- Links three things in a robot wrist: the output bearing, the gear's fixed ring and the wrist's housing. Torque up to 37 Nm passes through it.
- Distances run backward from its front face, against the bearing.
- Bearing: a centring step 45 mm across and 1 mm high. Six M3 screws on a 66 mm circle, first at 30°, pass from the bearing through this part into the housing. Two M3 screws on a 54 mm circle, at 90° and 270°, hold bearing and case together on the bench.
- Housing: a 72 mm bore with a shoulder at 4 mm, then a 60 mm bore.
- Gear ring: at 12 mm, with a step 45 mm across and 1.5 mm high. Six M3 bolts on a 54 mm circle, first at 15°, come from behind and reach 8 mm into this part.
- A flexing gear cup, 41.9 mm across, turns inside.
- The M3 screws in both sets of six are class 12.9. 60 a year.

Bearing and gear run true to each other only if both centre on the same surface. So one straight bore of 45.04 mm goes right through: the bearing's step enters at the front and the gear ring's at the back. It also leaves 1.6 mm round the flexing cup.

Outside, a 71.8 mm flange, 4 mm thick, rests on the housing's shoulder. Behind it a 59.96 mm pilot, 8 mm long, centres the case. The part is all round steps, so it is turned from 6061 in two set-ups and then drilled.

The six bolts from behind clamp with about 3.4 kN each. Friction at their circle holds 6 × 3.4 × 0.15 × 27 = 83 Nm, over twice the peak. In aluminium they need long threads, so these are 9 mm deep and take the full 8 mm of bolt. They stay blind.

CAD program (build123d, mm):

```python
"""Small gear case. z runs backward along the joint's axis; the front face, from which the brief measures, lies at z = 15."""

import math
from collections import defaultdict
from dataclasses import dataclass
from build123d import *

FIT = 0.04
LEAD_IN = 0.5
DRILL_POINT = 118
PITCH = {2.5: 0.45, 3: 0.5, 4: 0.7, 5: 0.8, 6: 1, 8: 1.25, 10: 1.5}
TAP_DRILL = {2.5: 2.05, 3: 2.5, 4: 3.3, 5: 4.2, 6: 5, 8: 6.8, 10: 8.5}
CLEARANCE = {2.5: 2.9, 3: 3.4, 4: 4.5, 5: 5.5, 6: 6.6, 8: 9, 10: 11}
STACK_START, KEEPER_ANGLES = 15, (90, 270)  # the first tie bolt; the two screws that hold output bearing and gear case together on the bench
PILOT = 1.5  # height of the pilots between gear case, circular spline, motor housing and end cover
MOTOR_RING = (1.5, 3)
BOARD_POST = 8
STANDOFF = 6
BOARD_T = 1.6
BRAKE_ROOM = 4
BRAKE_FLANGE = 1.5
SPRING_ROOM = 1
TUBE_BEARING_W = 4
BUS_DROP = 10.5


@dataclass(frozen=True)
class JointSize:
    """Diameters, and heights along the joint's axis."""

    name: str
    barrel: float
    taper_z: float
    rear: float
    rear_z: float
    face: float
    face_z: float
    face_shift: float
    wall: float
    neck: float
    neck_z: float
    reach: float
    band_seat: float
    socket: float
    socket_h: float
    socket_screw: tuple
    socket_pin: tuple
    mouth: float
    seal: tuple
    dish: float
    spokes: tuple
    ring_z: tuple
    ring_bore: float
    race: float
    mount: tuple
    out_bolts: tuple
    cup_bolts: tuple
    stack_bolts: tuple
    case_z: float
    collar_z: float
    gear: float
    gear_bore: float
    cup_boss: tuple
    cup_clamp: float
    spline_z: tuple
    ratio: int
    bearing: tuple
    stator: tuple
    shaft_bore: float
    shaft_end: float
    rotor_bore: float
    flat: float
    circlip: tuple
    spring_t: float
    brake: tuple
    posts: float
    tube: float
    tube_stock: tuple
    tube_bearing: tuple
    board: float
    lead: float
    plug: tuple
    bus_bend: float
    bus_wire: float
    bundle: float
    coil: tuple
    torque: tuple

    bearing_z = property(lambda s: s.spline_z[1] + 3)
    stator_z = property(lambda s: s.bearing_z + s.bearing[3] + 1)
    motor_end = property(lambda s: s.stator_z + s.stator[2] + 2)
    cover_end = property(lambda s: s.motor_end - PILOT + s.bearing[3] + SPRING_ROOM)
    brake_end = property(lambda s: s.cover_end + s.brake[1])
    board_z = property(lambda s: s.brake_end + BOARD_POST)
    post_z = property(lambda s: s.board_z + BOARD_T + STANDOFF)
    stub = property(lambda s: s.bearing[1] - 1)
    opening = property(lambda s: s.rear - 9)
    encoder = property(lambda s: s.stub + 10)
    cup_z = property(lambda s: s.ring_z[2] + s.cup_boss[1])
    hub = property(lambda s: s.stub + 5)
    hub_z = property(lambda s: s.cover_end + BRAKE_ROOM)
    tube_bearing_z = property(lambda s: s.brake_end + MOTOR_RING[1] - TUBE_BEARING_W)
    plug_z = property(lambda s: s.neck_z - BUS_DROP + s.bus_bend + 0.5)


SMALL = JointSize(
    name="Small", barrel=78, taper_z=48, rear=56, rear_z=85, face=50, face_z=93, face_shift=0, wall=4,
    neck=77, neck_z=45, reach=50, band_seat=74, socket=66, socket_h=10,
    socket_screw=(3, 8, 6), socket_pin=(4, 8, 6),
    mouth=72, seal=(64, 1, 4.5), dish=56, spokes=(42, 54.5, 2, 1.7, 45),
    ring_z=(4, 8, 15), ring_bore=13, race=42,
    mount=(66, 6, 3, 20), out_bolts=(32, 4, 4, 12), cup_bolts=(20, 6, 4, 12), stack_bolts=(54, 6, 3, 45),
    case_z=19, collar_z=29, gear=60, gear_bore=45, cup_boss=(27, 2.5), cup_clamp=1.5, spline_z=(27, 33), ratio=100,  # size 17 short cup
    bearing=("6802", 15, 24, 5, 18), stator=(48, 28, 14), shaft_bore=10.8, shaft_end=12.5, rotor_bore=17, flat=0.7,
    brake=(46, 8.5), posts=38, board=46, lead=1.7, plug=(8, 11, 20), bus_bend=5.5, torque=(21, 37),
    bus_wire=1.5, bundle=3.9, coil=(18, 7.5),  # 20 AWG
    tube=10, tube_stock=(11.112, 1.6), tube_bearing=("6700", 15),
    circlip=(13.4, 1.1, 1, 17.6), spring_t=0.3,
)


class R(float):
    """Marks a corner of an outline as rounded; a plain third number chamfers it."""


UP = (0, 0, 1)
DOWN = (0, 0, -1)


def polar(r, angle):
    return r * math.cos(math.radians(angle)), r * math.sin(math.radians(angle))


def circle_of(d, count, start=0):
    return [polar(d / 2, start + k * 360 / count) for k in range(count)]


def outline(points, plane=Plane.XY):
    """A sketch through (u, v), (u, v, chamfer) and (u, v, R(radius))."""
    with BuildSketch(plane) as sketch:
        Polygon(*[p[:2] for p in points], align=None)
        for u, v, *corner in points:
            if corner:
                vertex = sketch.vertices().sort_by_distance((u, v, 0))[0]
                (fillet if isinstance(corner[0], R) else chamfer)(vertex, float(corner[0]))
    return sketch.sketch


def turned(points, mode=Mode.ADD, plane=Plane.XZ):
    """Revolves a half section of (radius, height) about the plane's second axis."""
    revolve(outline(points, plane), Axis(plane.origin, plane.y_dir), mode=mode)


@dataclass(frozen=True)
class Drilling:
    """A hole: depth is that of the full diameter; tap and thread its thread and how deep; seat a counterbore's diameter and depth."""

    at: tuple
    along: tuple
    d: float
    depth: float
    tap: float = 0
    thread: float = 0
    sink: float = 0
    seat: tuple = ()
    reamed: bool = False


def plain(spots, along, d, depth, **more):
    return [Drilling(tuple(at), tuple(along), d, depth, **more) for at in spots]


def tapped(spots, along, size, thread, through=False):
    """A through thread runs three pitches past its wall; a blind one is drilled three pitches deeper."""
    thread += 3 * PITCH[size] * through
    return plain(spots, along, TAP_DRILL[size], thread + (2 if through else 3) * PITCH[size], tap=size, thread=thread)


def level(spots, z):
    return [(x, y, z) for x, y in spots]


def drill(holes):
    kinds = defaultdict(list)
    for h in holes:
        kinds[h.d, h.depth, h.tap, h.thread, h.sink, h.seat].append(Plane(h.at, z_dir=h.along))
    for (d, depth, tap, thread, sink, seat), planes in kinds.items():
        wide, deep = (tap, thread) if tap else seat or (d, 0)
        mouth = [(sink / 2, 0), (d / 2, (sink - d) / 2)] if sink else [(wide / 2, 0), (wide / 2, deep), (d / 2, deep)] if deep else [(d / 2, 0)]
        with BuildPart(mode=Mode.PRIVATE) as cutter:
            turned([(0, 0), *mouth, (d / 2, depth), (0, depth + d / 2 / math.tan(math.radians(DRILL_POINT / 2)))])
        with Locations(*planes):
            add(cutter.part, mode=Mode.SUBTRACT)


def bolt_spots(bolts, z, start=0):
    return level(circle_of(bolts[0], bolts[1], start), z)


def gear_case_section(s):
    front, bore, rim, pilot = s.ring_z[2], (s.gear_bore + FIT) / 2, s.mouth / 2 - 0.1, (s.gear - FIT) / 2
    return [(bore, front, 0.3), (rim, front, 0.3), (rim, s.case_z, 0.3), (pilot, s.case_z), (pilot, s.spline_z[0], LEAD_IN), (bore, s.spline_z[0], 0.3)]


def stack_spots(s, z):
    """The tie bolts go in from behind: through the brake's plate, end cover, motor housing and circular spline into the gear case."""
    return bolt_spots(s.stack_bolts, z, STACK_START)


def keeper_spots(s, z):
    return level([polar(s.stack_bolts[0] / 2, angle) for angle in KEEPER_ANGLES], z)


def gear_case_holes(s):
    """Those in the front face, and the tie bolts' threads in the rear face."""
    front, (*_, size, length) = s.ring_z[2], s.stack_bolts
    mount = plain(bolt_spots(s.mount, front, 180 / s.mount[1]), UP, CLEARANCE[s.mount[2]], s.case_z - front + 1)
    reach = length - (s.cover_end + BRAKE_FLANGE - s.spline_z[0])
    return mount + tapped(keeper_spots(s, front), UP, 3, 6.5), tapped(stack_spots(s, s.spline_z[0]), DOWN, size, math.ceil(reach + 1.5 * PITCH[size]))


s = SMALL

with BuildPart() as part:
    turned(gear_case_section(s))
    drill(sum(gear_case_holes(s), []))

result = part.part
```
